- The axle of a lamp arm's swivel, with the lamp's wires running through it. Two per lamp, 6,000 a year.
- Datum: the face of the threaded piece, which is tapped M9 x 0.5, 8 mm deep. Medium thread locker keeps the turning knuckle from working the axle loose.
- Stacked on that face: a 0.5 mm washer, the turning knuckle's ledge (2.3 mm thick, 9.1 mm hole), a 0.3 mm shim, and disc springs 1.4 mm high when set, 11.9 mm across with a 9.1 mm hole.
- It holds the springs down with up to 205 N, and must be adjustable from above, by turning, through a 12.5 mm opening.
- The chamber round the springs is 12.1 mm across.
- A barbed nylon bushing made for a 7 mm bore lines it and leaves 6 mm for two 2.3 mm leads. Its lip, 9 mm across and 0.6 mm thick, lies on the axle's upper end.
- Moment: 1.5 N m in use; up to 11 N m if someone lifts the lamp by its head.

A 7 mm bore inside an M9 thread leaves very little metal: 1 mm of wall, and 0.7 mm at the thread's root. The section modulus there is about 30 mm³, so 11 N m gives some 370 MPa. Free-cutting steel would be near its yield point, so I turn the nipple from heat-treated 42CrMo4 bar. It is threaded while still solid, then drilled, so the thin wall doesn't give under the tool.

The shank is 12 mm long. The lower 8.5 mm is threaded and 7.5 mm of it engages. The 3.5 mm below the flange stays plain as the journal for the knuckle.

The flange, 11.9 mm across and 1.2 mm thick, covers the springs fully and clears the chamber by 0.1 mm a side. A slot across it, 1.8 mm wide and 0.6 mm deep, takes a forked driver from above, whose prongs straddle the bushing's 9 mm lip and the leads. So the springs can be set again after wear, with fresh thread locker. The ends of the bore are chamfered, so the bushing starts easily.

CAD program (CadQuery, mm):

```python
"""Pivot nipple. Z = 0 is the flange's underside, 4.5 mm above the threaded piece's face; the shank points down."""

import cadquery as cq

EDGE = 0.3  # broken edges of turned pieces
THROUGH = 30  # length of a cut that runs out of a small piece
PIVOT_D = 9
NIPPLE_BORE = 7
NIPPLE_L = 12
NIPPLE_FLANGE = 11.9
NIPPLE_T = 1.2
SLOT_W = 1.8
SLOT_H = 0.6

nipple = (
    cq.Workplane("XY")
    .circle(NIPPLE_FLANGE / 2)
    .extrude(NIPPLE_T)
    .faces("<Z")
    .workplane()
    .circle(PIVOT_D / 2)
    .extrude(NIPPLE_L)
    .faces(">Z")
    .workplane()
    .hole(NIPPLE_BORE)
    .faces("<Z or >Z")
    .edges()
    .chamfer(EDGE)
)

slot = cq.Workplane("XY", origin=(0, 0, NIPPLE_T)).box(THROUGH, SLOT_W, 2 * SLOT_H)

result = nipple.cut(slot)
```
